Please design the small gear on the output of a worm gearbox that tilts a 5 t welding table. It drives a 90-tooth spur wheel, module 6, 20 degrees, 60 mm wide, at 324 mm centres, with 0.3 mm of backlash cut into each gear. The gearbox shaft is 60 mm in diameter and 69 mm long from shoulder to end. It has two opposite key seats for 18 × 11 × 63 mm keys, which stand 4 mm proud of the shaft. An 80 mm end plate clamps the gear against the shoulder. The wheel's near face is 8 mm from that shoulder. Torque reaches 1,100 N m in either direction at 11 rpm. The gears run under a guard, greased by spray. A broken tooth would let the load fall. 25 a year.

The centres fix the tooth count: 2 × 324 / 6 − 90 = 18. On the 54 mm pitch radius, 1,100 N m is 20.4 kN at the teeth, and bending over the wheel's 60 mm is roughly 20,400 / (60 × 6 × 0.31) = 183 MPa. With a load hanging on it, I want 42CrMo4 with hardened teeth.

The gear is 70 mm wide, 1 mm longer than the shaft's seat, so the end plate clamps the gear and not the shaft. That also covers the whole wheel.

Both keys are used. Together they take 1,100 / 0.03 = 37 kN on about 45 mm of straight flank each, 4 mm high: 102 MPa, where a single key would see twice that. Between keyway corner and tooth root about 11 mm of steel remains.

The blank is turned, hobbed and broached. The bore is ground after hardening, which would otherwise spoil its fit.

CAD program (CadQuery, mm):

```python
"""Spur pinion."""

from math import acos, atan2, cos, degrees, hypot, pi, radians, sin, tan
import cadquery as cq

KEYS = {24: (8, 7, 4), 28: (8, 7, 4), 60: (18, 11, 7), 80: (22, 14, 9), 85: (22, 14, 9)}  # DIN 6885: width, height, depth in the shaft
KEY_ROOM, TWIN = 0.4, (0, 180)  # room over a key's back; angles of the shaft's two keys


def polar(r, angle, about=(0, 0)):
    return about[0] + r * cos(radians(angle)), about[1] + r * sin(radians(angle))


SPUR_M = 6
SPUR_PINION_Z = 18
SPUR_LASH = 0.3
SPUR_PINION_W = 70
SPUR_BORE = 60


def half_gap(module, teeth, lash, radius):
    """Half the angle of the gap between two 20 degree involute teeth, in radians."""
    pitch, involute = module * teeth / 2, lambda a: tan(a) - a
    base = pitch * cos(radians(20))
    return pi / (2 * teeth) + lash / (2 * pitch) - involute(radians(20)) + involute(acos(min(base / radius, 1)))


def hobbed_root(module, teeth, lash, lean):
    """Radius, and angle from the gap's middle, where the hob's rounded tip cuts at that lean."""
    pitch, nose = module * teeth / 2, 0.2 * module
    land = pi * module / 4 + lash / 2 - 1.25 * module * tan(radians(20)) - nose * tan(radians(35))
    deep = 1.25 * module - nose
    x, y = polar(nose, lean - 90, (deep * tan(radians(lean)), pitch - deep))
    return hypot(x, y), degrees(atan2(x, y) - (deep * tan(radians(lean)) - land) / pitch)


def spur_gear(module, teeth, lash):
    """A tooth stands on +x."""
    pitch, middle = module * teeth / 2, 180 / teeth
    root = [hobbed_root(module, teeth, lash, lean) for lean in (0, 20, 40, 52, 60, 66, 70)]
    start, tip = root[-1][0] + 0.1 * module, pitch + module
    flank = root + [(r, degrees(half_gap(module, teeth, lash, r))) for r in (start + (tip - start) * k / 5 for k in range(6))]
    point = lambda p, side, gap=middle: polar(p[0], gap + side * p[1])
    outline = cq.Workplane("XY").moveTo(*point(flank[-1], -1))
    for k in range(teeth):
        gap = middle * (2 * k + 1)
        outline = (
            outline
            .spline([point(p, -1, gap) for p in flank[-2::-1]], includeCurrent=True)
            .threePointArc(polar(flank[0][0], gap), point(flank[0], 1, gap))
            .spline([point(p, 1, gap) for p in flank[1:]], includeCurrent=True)
            .threePointArc(polar(tip, gap + middle), point(flank[-1], -1, gap + 2 * middle))
        )
    return outline.close()


def keyway_top(bore):
    _, height, depth = KEYS[bore]
    return bore / 2 + height - depth + KEY_ROOM


def keyway(bore, width, ways=(0,)):
    """A hub's keyways, at those angles from +x."""
    slots = cq.Workplane("XY")
    for angle in ways:
        slot = cq.Workplane("XY").box(keyway_top(bore), KEYS[bore][0], width, centered=(False, True, False))
        slots = slots.add(slot.rotate((0, 0, 0), (0, 0, 1), angle))
    return slots.combine()


teeth = spur_gear(SPUR_M, SPUR_PINION_Z, SPUR_LASH)
bore = SPUR_BORE
width = SPUR_PINION_W
ways = TWIN

result = (
    teeth.extrude(width)
    .cut(cq.Workplane("XY").circle(bore / 2).extrude(width))
    .edges("%CIRCLE")
    .edges(cq.selectors.RadiusNthSelector(0))
    .chamfer(1.5)
    .cut(keyway(bore, width, ways))
)
```
